Oiled steel sheet meets a magnetic gripper through a soft ring round its poles. The ring wears and is changed by hand. Heights are from the cover's front face, on which it lies.
- Outer pole: 40 mm diameter, face at 4.5, with a groove of 38 mm floor diameter from 0 to 2.7.
- Cover: 49.5 mm square, with screw heads sunk below 0.
- The sheet should touch the ring first, but each tenth of a millimetre between pole and sheet costs holding force.
- Held with up to 500 N, pressed on stacks with 300 N.
- When released, oily sheet must drop off and not cling.
- -10 to 60 °C.
- 2,000 a year, plus spares.

Nitrile rubber stands the oil, and a ring that snaps on needs no glue or tool.

The ring is 49.5 mm outside and 40 mm inside, so it uses the cover's full width. It is 4.7 mm high and stands 0.2 mm above the pole: enough to meet the sheet first. How much of the hold its push takes back is to be tested.

A lip 2.7 mm high reaches in to 38 mm and fills the pole's groove. It stretches about 5% to pass over the pole, helped by a 0.5 mm chamfer on its lower edge.

Flat rubber on an oil film sticks like a suction cup. Twelve notches, 2 mm wide and 0.5 mm deep, cross the face and let air in. The rims have a 0.3 mm radius.

The pad is compression moulded. The mould parts at the top of the lip, so no flash stands on the face that meets the sheet.

CAD program (CadQuery, mm):

```python
"""Pad."""

import cadquery as cq

LEAD_IN = 0.5
POLE_D = 40
PAD_D = 49.5
PAD_HEIGHT = 4.7  # its lands stand 0.2 proud of the poles
PAD_EDGE_R = 0.3
PAD_LIP_D = 38
PAD_LIP_HEIGHT = 2.7
NOTCHES = 12
NOTCH_WIDTH = 2
NOTCH_DEPTH = 0.5


def rims(body, *places):
    """The round edges at each (diameter, height)."""
    return body.edges("%CIRCLE").filter(
        lambda e: any(abs(2 * e.radius() - d) < 1e-4 and abs(e.Center().z - z) < 1e-4 for d, z in places)
    )


pad = cq.Workplane("XY").circle(PAD_D / 2).circle(POLE_D / 2).extrude(PAD_HEIGHT)
lip = cq.Workplane("XY").circle(POLE_D / 2).circle(PAD_LIP_D / 2).extrude(PAD_LIP_HEIGHT)
pad = pad.union(lip)
pad = rims(pad, (PAD_D, 0), (PAD_D, PAD_HEIGHT), (POLE_D, PAD_HEIGHT)).fillet(PAD_EDGE_R)
pad = rims(pad, (PAD_LIP_D, 0)).chamfer(LEAD_IN)

# the notches keep oily sheet from sticking
notches = (
    cq.Workplane("XY", origin=(0, 0, PAD_HEIGHT))
    .polarArray((PAD_D + POLE_D) / 4, 0, 360, NOTCHES)
    .rect(PAD_D - POLE_D, NOTCH_WIDTH)
    .extrude(-NOTCH_DEPTH)
)

result = pad.cut(notches)
```
